A side brush of a floor robot turns at 187 rpm and must come off by hand for cleaning; its hub carries three bought bristle tufts, 2.2 mm thick, that sweep a radius of 37.5 mm and must press on the floor. In heights from the floor, in mm, the drive spindle is a hexagon 4.6 across flats from a collar at 13.5 down to 4.8, below which two springy barbs stand out by 0.4 and end at 2.7. The hollow round it has a radius of 12.5, and a jammed brush sees 6 mN m. Two are fitted to each of 200,000 robots a year.

Tufts are driven in with wire anchors, and polypropylene takes that without cracking, so the hub is moulded in PP. It is 20 mm across, which leaves 2.5 mm to the hollow, and its underside is 2 mm off the floor.

A hexagonal socket, 4.9 mm across flats at its mouth and 4.7 at its end, slides over the spindle with at least 0.1 mm of play and carries the torque. It ends in a ledge at 4.8 mm height. The barbs spring out under it into a round recess of 6.4 mm, so the hub clicks on and pulls off.

The tuft holes are 2.2 mm wide and 4.5 deep, 4.3 mm above the floor, and dip by 12 degrees. Over the 27.5 mm from hub to tip that is a drop of 5.8 mm, so the bristles press on the floor by 1.5 mm. Three dipping holes would need three slides, so they are drilled in a jig after moulding. Thick bosses behind the 1.2 mm wall hold the tufts.

The model, in FreeCAD:

```python
"""Brush hub, upright as in use. Its underside is at z = 0, 2 mm above the floor; the constants that end in _Z are heights from the floor."""

import FreeCAD as App
import Part
from FreeCAD import Vector
from math import cos, radians, sin, tan


def polar(r, angle, about=(0, 0)):
    return (about[0] + r * cos(radians(angle)), about[1] + r * sin(radians(angle)))


THIN = 1.2
DRAFT = 0.7
TAPER = tan(radians(DRAFT))
PLAY = 0.2
TUFTS = 3
BRUSH_HUB_R, BRUSH_HUB_H, BRUSH_Z, BRUSH_TOP_Z = 10, 8, 2, 13.5
BRUSH_HEX = 4.6
HEX_PLAY = 0.3
BARB_Z = 4.8
TUFT_D = 2.2
TUFT_Z = 4.3
TUFT_DIP = 12
TUFT_DEPTH = 4.5

X, Y, Z = Vector(1, 0, 0), Vector(0, 1, 0), Vector(0, 0, 1)


def outline(points, z):
    """A closed polygon at height z."""
    corners = [Vector(x, y, z) for x, y in points]
    return Part.makePolygon(corners + corners[:1])


def spoke(r0, r1, width, z0, z1):
    """A spoke along x, drawn from z0 to z1 and narrowing by the draft on its way."""
    wires = []
    for z in (z0, z1):
        inset = abs(z - z0) * TAPER
        a, b, w = r0 + inset, r1 - inset, width / 2 - inset
        wires.append(outline([(a, -w), (b, -w), (b, w), (a, w)], z))
    return Part.makeLoft(wires, True, True)


def hexagon(flats, z):
    return outline([polar(flats / 2 / cos(radians(30)), 60 * k) for k in range(6)], z)


def turned(profile):
    """An (r, z) profile, revolved about the z axis."""
    corners = [Vector(r, 0, z) for r, z in profile]
    face = Part.Face(Part.makePolygon(corners + corners[:1]))
    return face.revolve(Vector(0, 0, 0), Z, 360)


def post(d, z0, z1):
    """A round post, d across at its free end z1."""
    return Part.makeCone(d / 2 + (z1 - z0) * TAPER, d / 2, z1 - z0, Vector(0, 0, z0))


def tuft_seats():
    """Each tuft's place in the hub: at the mouth of its hole, x pointing out along it."""
    mouth = App.Placement(Vector(BRUSH_HUB_R, 0, TUFT_Z - BRUSH_Z), App.Rotation(Y, TUFT_DIP))
    return [App.Placement(Vector(0, 0, 0), App.Rotation(Z, 360 * k / TUFTS)) * mouth for k in range(TUFTS)]


def make_brush_hub():
    r, height, ledge = BRUSH_HUB_R, BRUSH_TOP_Z - PLAY - BRUSH_Z, BARB_Z - BRUSH_Z
    hub = turned([(0, 0.5), (r - 4, 0.5), (r - 3, 0), (r - 0.15, 0), (r, BRUSH_HUB_H), (r - THIN, BRUSH_HUB_H), (r - THIN - 0.15, 1.9), (0, 1.9)])
    rim = [e for e in hub.Edges if isinstance(e.Curve, Part.Circle) and abs(e.Curve.Radius - (r - 0.15)) < 1e-4]
    hub = hub.makeFillet(0.8, rim)

    arm = spoke(3.5, r - 0.7, TUFT_D + 1.8, 1.5, TUFT_Z - BRUSH_Z + 3)
    arms = [arm.rotated(Vector(0, 0, 0), Z, 360 * k / TUFTS) for k in range(TUFTS)]
    hub = hub.multiFuse([post(BRUSH_HEX + 3.6, 1.5, height)] + arms).removeSplitter()

    flats = BRUSH_HEX + HEX_PLAY
    narrow = flats - 2 * (height - ledge) * tan(radians(0.6))
    hub = hub.cut(Part.makeLoft([hexagon(narrow, ledge), hexagon(flats, height)], True, True))
    hub = hub.cut(post(BRUSH_HEX + 1.8, 0, ledge))  # room for the spindle's barbs

    point = TUFT_D / 2 / tan(radians(59))
    hole = Part.makeCylinder(TUFT_D / 2, TUFT_DEPTH + 1, Vector(-TUFT_DEPTH, 0, 0), X)
    hole = hole.fuse(Part.makeCone(0, TUFT_D / 2, point, Vector(-TUFT_DEPTH - point, 0, 0), X))
    for seat in tuft_seats():
        hub = hub.cut(hole.transformed(seat.toMatrix()))
    return hub.removeSplitter()


result = make_brush_hub()
Part.show(result)
```
